Design the frame that carries a bench vacuum pump. Datum: shaft axis at the pump face; x toward the motor, (y, z) across and up, mm.
- x 0: pump, M8 at (±42, −46), (−15, 55), (40, 54), 6 mm dowels (12, 56), (−27, −55); intake 18 at (−44, 50); pressure oil (−53, 24); ballast air (55, 84). Oil case, M6 at (±80.5, 36), (±80.5, −72.2); its 2.5 mm sealing cord runs by (±74, −81.5), (±74, 42.5), (±85.5, 42.5), (±85.5, 114), corners rounded 5 to 12.
- x 3: shaft seal 30 × 7.
- x 77: motor plate, M6 at (±72, 95), (±64, −66), 6 mm dowels (20, 95), (0, −72).
- z 118: inlet flange at x 40, y −53, M5 on 59 square; ballast valve at x 38, y 55, M4 at y ±19 from it; M8 eye at x 41, y 0.
- z −90: rails, M6 at x 19 and 51, y ±64.

Below the inlet, a 31 mm shutter stands on the stem of a 22 × 20 piston, top at z 21, stroke 8 down, stem guide 25 × 12. A 116 mm fan at x 65 must blow along the case's sides. Vacuum-tight intake; 350 N lift; 2,400 yearly.

Four sides of this part carry machined joints, and between them it is mostly air. At 2,400 a year that suits a die casting in A380, milled from four sides. Milling opens pores in a die casting, so for a vacuum-tight intake each housing must be impregnated with resin after milling, and then leak-tested. Walls are 4 mm at the open end and the deck behind the pump face is 5. The inside is open toward the motor, so the die's core draws out that way, and the posts for the motor plate's screws and dowels run along it.

The valve room is cast in, with a slide from the top. It is 42 across at the top, with 1° of draft: round the open 31 mm shutter this leaves a ring of about 580 mm², more than the 254 mm² of the 18 mm intake, so it does not throttle the gas. Its floor at z 40.5 seats the guide, and the piston's bore runs on to z −7, where the stroke ends. A spill duct at z 13 limits the oil's pressure.

Two windows of 8.4 × 87 let the fan's air out along the case. A groove from the shaft seal's room lets its oil back to the sump. Milled outer edges are chamfered 0.4 for the hand.

The model, in CadQuery:

```python
"""Housing."""

from math import atan2, degrees, hypot, radians, tan
import cadquery as cq

AXIS_Z = 128
PITCH = {3: 0.5, 4: 0.7, 5: 0.8, 6: 1, 8: 1.25, 12: 1.75}
PIN_GRIP = 0.015
EDGE_BREAK = 0.4


def slope(angle):
    return tan(radians(angle))


def pair(*spots):
    return [(side * a, b) for a, b in spots for side in (-1, 1)]


def grid(da, db, a=0, b=0):
    return [(a + i * da / 2, b + j * db / 2) for i in (-1, 1) for j in (-1, 1)]


RAIL_H = 20
RAIL_X = 35
FOOT_H = 18
RAIL_BOLT_SPAN = 32
RAIL_BOLT_Y = 64
RAIL_BOLTS = grid(RAIL_BOLT_SPAN, 2 * RAIL_BOLT_Y, RAIL_X)
HOUSE_L, HOUSE_W, TOP, BOTTOM, HOUSE_DRAFT = 77, 184, 118, FOOT_H + RAIL_H - AXIS_Z, 0.6
HOUSE_WALL, DECK, PAD, POST_D = 4, 5, 7, 16.5
AIR_LOW, AIR_HIGH, AIR_Y, AIR_W = -61, 26, 79, 8.4  # windows that lead the fan's air along the oil case's sides
CLAMP_NOTCHES = pair((AIR_Y + 5.4, AIR_LOW + 12), (AIR_Y + 5.4, AIR_HIGH - 12))  # for the heads of the fixture's screws
PLATE_BOLTS = pair((72, 95), (64, -66))
PLATE_DOWELS = [(20, 95), (0, -72)]
SEAL_D, SEAL_X, SEAL_L, SEAL_LEAD = 30, 3, 7, 1  # DIN 3760 18 x 30 x 7
EYE = (41, 0)
CASE_BOLTS = pair((80.5, 36), (80.5, -72.2))
CASE_THREAD = 14
INLET = (40, -53)
INLET_SPAN = 59
INLET_SCREWS = grid(INLET_SPAN, INLET_SPAN, *INLET)
GROOVE_W = 3.3
GROOVE_H = 1.9
INLET_RING = 62
PORT_RING = 22
SHAFT_D = 18
TIE_BOLTS, DOWELS, DOWEL_D, DOWEL_HOLE, DOWEL_LEAD = [*pair((42, -46)), (-15, 55), (40, 54)], [(12, 56), (-27, -55)], 6, 13, 11
TIE_THREAD = 18
GALLERY = (-44, 50)
GALLERY_D = 18
DUCT_D = 5
ROOM_D = 42
ROOM_FLOOR = 40.5
GALLERY_L = 31
GUIDE_D = 25
GUIDE_L = 12
PISTON_D = 22
PISTON_L = 20
PISTON_TOP = 21
LIFT = 8
PISTON_FLOOR = PISTON_TOP - PISTON_L - LIFT
FEED, SPILL, VENT = (INLET[1], 24), (INLET[1], PISTON_TOP - LIFT), (INLET[1], PISTON_FLOOR + 3)
BALLAST = (38, 55)
BALLAST_SPAN = 38
AIR_DUCT = (BALLAST[1], 84)
BALLAST_SCREWS = [(BALLAST[0], BALLAST[1] + side * BALLAST_SPAN / 2) for side in (-1, 1)]
SEAL_RELIEF, SEAL_RELIEF_W, SEAL_RELIEF_H = [(0, 0), (8, -14), (10, -42), (28, -62)], 3, 1.5  # opens the shaft seal's room to the sump


def across(x):
    return cq.Plane.named("YZ", (x, 0, 0))


def level(z):
    return cq.Plane.named("XY", (0, 0, z))


def rise(plane, sketch, length, taper=0):
    """Extrudes a sketch from a plane, with its normal or against it; the draft narrows it."""
    solid = sketch.extrude(abs(length), taper=taper)
    if length < 0:
        solid = solid.mirror("XY")
    return cq.Workplane(obj=solid.val().moved(plane.location))


def bosses(plane, spots, d, length, taper=0):
    return rise(plane, cq.Workplane().pushPoints(spots).circle(d / 2), length, taper)


def holes(plane, spots, d, depth, taper=0):
    return bosses(plane, spots, d, depth, taper)


def tapped(plane, spots, d, depth):
    """Blind threads; the tap drill goes two pitches further."""
    drill = holes(plane, spots, d - PITCH[d], depth + 2 * PITCH[d] * depth / abs(depth))
    return holes(plane, spots, d, depth).union(drill)


def block(plane, spots, w, h, r, length, taper=0):
    outline = cq.Sketch().rect(w, h).vertices().fillet(r)
    return rise(plane, cq.Workplane().pushPoints(spots).placeSketch(outline), length, taper)


def groove(plane, path, width, depth):
    tool = cq.Workplane(plane)
    for (a, b), (c, d) in zip(path, path[1:]):
        tool = (
            tool.pushPoints([((a + c) / 2, (b + d) / 2)])
            .slot2D(hypot(c - a, d - b) + width, width, degrees(atan2(d - b, c - a)))
            .extrude(depth)
        )
    return tool


def ring_groove(plane, spot, d, depth):
    return cq.Workplane(plane).moveTo(*spot).circle(d / 2 + GROOVE_W).circle(d / 2).extrude(depth)


def valve_tower(outside, low, high):
    """A wall round a bore under the inlet. It runs out to the deck, and a pocket from the pump face hollows that run."""
    spot = [(INLET[1], (low + high) / 2 + 10)]
    return block(across(DECK - 1), spot, outside + 1.4, high - low + 20, outside / 5.5, HOUSE_L, 1).intersect(
        block(level(low), [(INLET[0] - outside / 2, INLET[1])], 2 * outside, outside + 2, outside / 2, high - low)
    )


def housing_room():
    """Seen from the motor: pads for screws lie along the walls, and webs tie the posts of the dowels to them."""
    low, high = BOTTOM + HOUSE_WALL, TOP - HOUSE_WALL
    pad = cq.Workplane().rect(12 - 2 * 2, 2 * PAD - 2 * 2).offset2D(2).val()
    room = (
        cq.Sketch()
        .push([(0, (low + high) / 2)])
        .rect(HOUSE_W - 2 * HOUSE_WALL, high - low)
        .reset()
        .vertices()
        .fillet(1.5)
        .reset()
        .push([(y, TOP) for _, y in INLET_SCREWS[:2] + BALLAST_SCREWS] + pair((RAIL_BOLT_Y, BOTTOM)))
        .face(pad, mode="s")
        .reset()
    )
    for y, z in PLATE_DOWELS:
        web = cq.Workplane().slot2D(0.6 * abs(z) + 2.5, 2.5, 90).val()
        room = room.push([(y, z * 1.3)]).face(web, mode="s").reset()
    return cq.Workplane().placeSketch(room)


def housing_casting():
    y, face, top, deck = INLET[1], across(0), level(TOP), across(DECK - 1)

    pockets = block(face, [(y - 7, ROOM_FLOOR)], 10, 9, 2, INLET[0] - ROOM_D / 2, 1.5)
    for low, high, r in ((ROOM_FLOOR, TOP - 2 * PAD, 6), (ROOM_FLOOR + PAD, TOP - PAD, 3)):  # the case's cord passes the lower corner
        pockets = pockets.union(block(face, [(y, (low + high) / 2)], ROOM_D, high - low, r, INLET[0], 1.5))
    pockets = (
        pockets
        .cut(bosses(across(INLET[0]), [GALLERY], GALLERY_D + 15.5, -INLET[0] - 1, 1.5))
        .cut(holes(level(ROOM_FLOOR - 6), [INLET], ROOM_D + 2 * HOUSE_WALL, TOP))
        .union(bosses(face, [GALLERY], GALLERY_D - 1, GALLERY_L - 2, 1.5))
        .cut(holes(level(ROOM_FLOOR - 1), [INLET], ROOM_D + 2, TOP))
        .union(block(face, [(y, (SPILL[1] + VENT[1]) / 2)], PISTON_D + 2, SPILL[1] - VENT[1] + 8, 3, INLET[0], 1.5))
        .union(block(face, [(y + 1, FEED[1] + 3)], PISTON_D + 1, 13, 3, INLET[0], 1.5))
        .cut(holes(level(PISTON_FLOOR - 9), [INLET], PISTON_D + 9, ROOM_FLOOR - PISTON_FLOOR + 8))
    )

    wide = HOUSE_W / 2
    narrow = wide - HOUSE_L * slope(HOUSE_DRAFT)
    part = (
        cq.Workplane(level(BOTTOM))
        .polyline([(0, -narrow), (HOUSE_L, -wide), (HOUSE_L, wide), (0, narrow)])
        .close()
        .extrude(TOP - BOTTOM)
        .edges()
        .chamfer(EDGE_BREAK)
        .cut(rise(across(HOUSE_L + 1), housing_room(), DECK - HOUSE_L - 1, 1))
        .union(valve_tower(ROOM_D + 2 * HOUSE_WALL, ROOM_FLOOR - HOUSE_WALL, TOP - 1))
        .union(valve_tower(PISTON_D + 10, PISTON_FLOOR - 6, ROOM_FLOOR - 1))
        .union(block(deck, [(EYE[1], TOP - 9)], 13, 16, 6, EYE[0] + 4, 1))
        .union(block(deck, [(AIR_DUCT[0], (AIR_DUCT[1] + TOP) / 2 - 3)], 9, TOP - AIR_DUCT[1] + 3, 4, BALLAST[0] + 2, 1))
    )
    for spots, d in ((PLATE_BOLTS[:1], POST_D - 2), (PLATE_BOLTS[1:] + PLATE_DOWELS, POST_D)):  # the first leans on the valve room, and has no core
        part = part.union(bosses(deck, spots, d, HOUSE_L - DECK + 1, 1))
    part = (
        part
        .union(bosses(deck, TIE_BOLTS, 16, 20, 2))
        .union(bosses(deck, DOWELS, 12, 12, 2))
        .union(block(deck, [(u * 1.03, z) for u, z in CASE_BOLTS], 16, 13, 6, 16, 2))
        .union(bosses(deck, [(0, 0)], SEAL_D + 12, SEAL_X + SEAL_L - DECK + 1, 2))
        .cut(pockets)
        .cut(holes(top, [INLET], ROOM_D, ROOM_FLOOR - TOP, 1))
        .cut(holes(level(ROOM_FLOOR), [INLET], PISTON_D - 1, PISTON_FLOOR - ROOM_FLOOR + 0.5, 1))
        .cut(holes(top, [EYE], 6.2, -18, 2))
        .cut(holes(across(SEAL_X + SEAL_L), [(0, 0)], SEAL_D - 1, DECK - SEAL_X - SEAL_L, 2))
        .cut(holes(face, PLATE_BOLTS[1:] + PLATE_DOWELS, 11.5, HOUSE_L - 21, 1.5))
        .cut(holes(face, [(EYE[1], TOP - 11)], 7.5, EYE[0] - 9, 1.5))
    )
    for spots, d, depth in ((TIE_BOLTS, 6.3, 19), (CASE_BOLTS, 4.6, 14), (DOWELS, 5.2, 9)):
        part = part.cut(holes(face, spots, d, depth, 2))
    for spots, d, depth in ((PLATE_BOLTS[:1], 4.6, 19), (PLATE_BOLTS[1:], 4.6, 15), (PLATE_DOWELS, 5.2, 13)):
        part = part.cut(holes(across(HOUSE_L), spots, d, -depth, 2))
    return (
        part
        .cut(block(face, pair((AIR_Y + AIR_W / 2, (AIR_LOW + AIR_HIGH) / 2)), AIR_W, AIR_HIGH - AIR_LOW, 2, DECK, 2))
        .cut(block(face, CLAMP_NOTCHES, 10.8, 11, 2, 4.5, 2))
    )


face, back, top = across(0), across(HOUSE_L), level(TOP)
result = (
    housing_casting()
    .cut(tapped(face, TIE_BOLTS, 8, TIE_THREAD))
    .cut(tapped(face, CASE_BOLTS, 6, CASE_THREAD))
    .cut(holes(face, DOWELS, DOWEL_D, DOWEL_LEAD))
    .cut(holes(face, [GALLERY], GALLERY_D, GALLERY_L))
    .cut(ring_groove(face, GALLERY, PORT_RING, GROOVE_H))
    .cut(holes(face, [(0, 0)], SHAFT_D + 1, SEAL_X + 1))
    .cut(groove(face, SEAL_RELIEF, SEAL_RELIEF_W, SEAL_RELIEF_H))
    .cut(holes(face, [FEED, SPILL, VENT], DUCT_D, INLET[0] - 7))
    .cut(holes(face, [AIR_DUCT], DUCT_D, BALLAST[0] + 1))
    .cut(holes(across(SEAL_X), [(0, 0)], SEAL_D, SEAL_L))
    .cut(holes(across(SEAL_X + SEAL_L), [(0, 0)], SEAL_D + 2 * SEAL_LEAD * slope(30), -SEAL_LEAD, 30))
    .cut(tapped(back, PLATE_BOLTS, 6, -13))
    .cut(holes(back, PLATE_DOWELS, DOWEL_D - PIN_GRIP, -DOWEL_HOLE))
    .cut(ring_groove(top, INLET, INLET_RING, -GROOVE_H))
    .cut(tapped(top, INLET_SCREWS, 5, -10))
    .cut(tapped(top, BALLAST_SCREWS, 4, -9))
    .cut(holes(top, [EYE], 8, -20))
    .cut(holes(top, [BALLAST], DUCT_D, AIR_DUCT[1] - TOP - 1))
    .cut(holes(level(ROOM_FLOOR), [INLET], GUIDE_D, -GUIDE_L))
    .cut(holes(level(ROOM_FLOOR), [INLET], PISTON_D, PISTON_FLOOR - ROOM_FLOOR))
    .cut(holes(level(BOTTOM), RAIL_BOLTS, 6, 12))
)
```
